On a small tracked vehicle's suspension, a rocker with two wheel axles tilts about a pin, and a peg must end its tilt. The peg is fixed in an 8 mm thick steel lever, 32 mm from the pin's axis, crosses a 5 mm gap and runs in a curved slot through the rocker's 6 mm aluminium plate; hole and slot are cut to suit it, the slot no more than 14 mm wide. In the worst case the whole 550 N on a rocker rests on one axle, 113 mm from the pin, in mud and water; a year's single vehicle has four rockers with one peg each.

550 N at 113 mm is 62 N m, and at 32 mm from the pin that becomes 1.94 kN on the peg. The force acts in the middle of the rocker's plate. The weld holds the peg at the lever's back, 16 mm away, and the lever's hole, 0.2 mm wider than the peg, gives it no support in front of that; so the peg bends with 31 N m. At 12 mm diameter that is 183 MPa, about half the yield strength of S355, which also welds to the lever. The chamfer leaves 5.5 mm of the peg bearing on the plate, and the pressure on the aluminium is 1,940 / (12 × 5.5) = 29 MPa.

The peg is 23 mm long. That covers the plate's full thickness, the gap and the lever, and leaves 4 mm standing out behind as a land for the weld.

It is a plain pin, faced, chamfered by 0.5 mm and parted off from bar. The chamfers help it into the lever's hole and the slot.

The part in CadQuery (millimetres):

```python
"""Stop peg, along z on its own axis. z = 0 is the rocker's middle: the slotted plate lies from z = -17 to -11, and the lever from -30 to -22."""

import cadquery as cq

WELD_LAND = 4
ROCKER_U = 11
PEG_D = 12
STOP_LEVER_U = -30

start, end = STOP_LEVER_U - WELD_LAND, -ROCKER_U
peg = (
    cq.Workplane("XY", origin=(0, 0, start))
    .circle(PEG_D / 2)
    .extrude(end - start)
    .faces("<Z or >Z")
    .edges()
    .chamfer(0.5)
)

result = peg
```
